An exoskeleton's back plate stands on two uprights, and this is the right one. Measured from the centre of its foot, a block clamps the lowest 38.5 mm in a seat 15.3 mm wide and 20 mm deep, with a 3 mm locating pin from the front at 19 mm height. The back plate's guide, 75 mm long with a channel 15.3 × 20.35 mm, runs 36.5 mm further outboard and 8 mm further forward. Its lower edge is set between 310.5 and 370.5 mm height in 10 mm steps. A sprung pin in the guide, 35 mm above that edge, locks it from behind with a 6.8 mm collar on a 4 mm neck. The wearer's pull is 100 N forward, at 375 mm height in the lowest setting and 435 mm in the highest. Three cables of 4, 2.8 and 2.5 mm must run from top to foot under cover and leave to the rear. 500 are needed a year.

The cables ask for a tube, and the two channels fix its outside at 20 × 15 mm. I extrude it in 6061 with 1.5 mm walls and a shallow flute along each side. At the clamp's edge the pull gives 100 N × 397 mm = 39.7 N m in the highest setting. With a section modulus of about 445 mm³ that is 89 MPa, comfortable for the T6 temper.

Two double bends bring the top outboard and forward. Their radii are 60 mm sideways and 80 mm fore and aft, four times the section's size in each direction. The tube is bent soft and aged afterwards. Above the last bend it is straight, so that the guide slides freely.

Seven 7 mm holes, 10 mm apart from 345.5 mm height, take the collar. A 4.4 mm slot joins them for the neck, and the outer edges of the end holes stop the slide. Holes and slot pierce only the rear wall. The cables leave through a 9 mm hole at 19 mm height, opposite the pin's hole. Hard anodising resists the guide's rubbing.

The model, in CadQuery:

```python
"""Spine rod right."""

from math import cos, radians, sin
import cadquery as cq

HIP_Z = 316  # height of the hip axis
BACK_TRAVEL = 60
ROD = (20, 15, 1.5, 3)
ROD_FOOT = HIP_Z + 28.5
ROD_TOP = 770
ROD_FLUTE = (10, 0.5)  # along both sides of the extruded rod: wide, deep
ROD_SPREAD, ROD_JOG = (383, 36.5, 60, 33), (545, 8, 80, 8)  # from what height, how far, bend radius, degrees
ROD_HOLE, ROD_PEG = (9, 19), (3, 19)  # cable outlet and locating pin: diameter, height above the foot
LOCK_PITCH = 10
LOCK_HOLE, LOCK_SLOT = 7, 4.4
BACK_LOCK_Z = 690


ROD_LEGS = []  # straight, way of the bend after it (x, y), radius, degrees
ROD_HEIGHT = ROD_FOOT
for (start, shift, radius, angle), way in ((ROD_SPREAD, (0, 1)), (ROD_JOG, (-1, 0))):
    slant = (shift - 2 * radius * (1 - cos(radians(angle)))) / sin(radians(angle))
    ROD_LEGS += [(start - ROD_HEIGHT, way, radius, angle), (slant, (-way[0], -way[1]), radius, angle)]
    ROD_HEIGHT = start + 2 * radius * sin(radians(angle)) + slant * cos(radians(angle))
ROD_LEGS.append((ROD_TOP - ROD_HEIGHT, None, 0, 0))


def rod_section(at):
    (deep, wide, wall, corner), (flute, low) = ROD, ROD_FLUTE
    x, y, f = deep / 2, wide / 2, flute / 2
    return (
        at.rect(deep - 2 * corner, wide - 2 * corner)
        .offset2D(corner - wall)
        .moveTo(f + low, -y)
        .lineTo(x - corner, -y)
        .tangentArcPoint((corner, corner))
        .lineTo(x, y - corner)
        .tangentArcPoint((-corner, corner))
        .lineTo(f + low, y)
        .lineTo(f, y - low)
        .lineTo(-f, y - low)
        .lineTo(-f - low, y)
        .lineTo(-x + corner, y)
        .tangentArcPoint((-corner, -corner))
        .lineTo(-x, -y + corner)
        .tangentArcPoint((corner, -corner))
        .lineTo(-f - low, -y)
        .lineTo(-f, -y + low)
        .lineTo(f, -y + low)
        .close()
    )


def keyway(first, travel, x0, x1):
    """A row of holes for a lock pin's collar, joined by a slot for its neck."""
    y, z = first
    spots = [(y, z + k) for k in range(0, travel + 1, LOCK_PITCH)]
    plane = cq.Workplane("YZ", origin=(x0, 0, 0))
    collars = plane.pushPoints(spots).circle(LOCK_HOLE / 2).extrude(x1 - x0)
    neck = plane.center(y, z + travel / 2).rect(LOCK_SLOT, travel).extrude(x1 - x0)
    return collars.union(neck)


def bent_rod():
    rod, at = cq.Workplane("XY"), cq.Workplane("XY")
    for straight, way, radius, angle in ROD_LEGS:
        rod = rod.union(rod_section(at).extrude(straight, combine=False))
        at = at.transformed(offset=(0, 0, straight))
        if way:
            x, y = way
            centre = (x * radius, y * radius)
            bend = rod_section(at).revolve(angle, centre, (centre[0] - y, centre[1] + x), combine=False)
            rod = rod.union(bend)
            aside, up = radius * (1 - cos(radians(angle))), radius * sin(radians(angle))
            at = at.transformed(rotate=(-y * angle, x * angle, 0), offset=(x * aside, y * aside, up))
    outlet = cq.Workplane("YZ").center(0, ROD_HOLE[1]).circle(ROD_HOLE[0] / 2).extrude(ROD[0])
    pin = cq.Workplane("YZ").center(0, ROD_PEG[1]).circle((ROD_PEG[0] + 0.1) / 2).extrude(-ROD[0])
    return rod.cut(outlet).cut(pin)


result = bent_rod().cut(keyway((ROD_SPREAD[1], BACK_LOCK_Z - ROD_FOOT), BACK_TRAVEL, -ROD_JOG[1], ROD[0]))
```
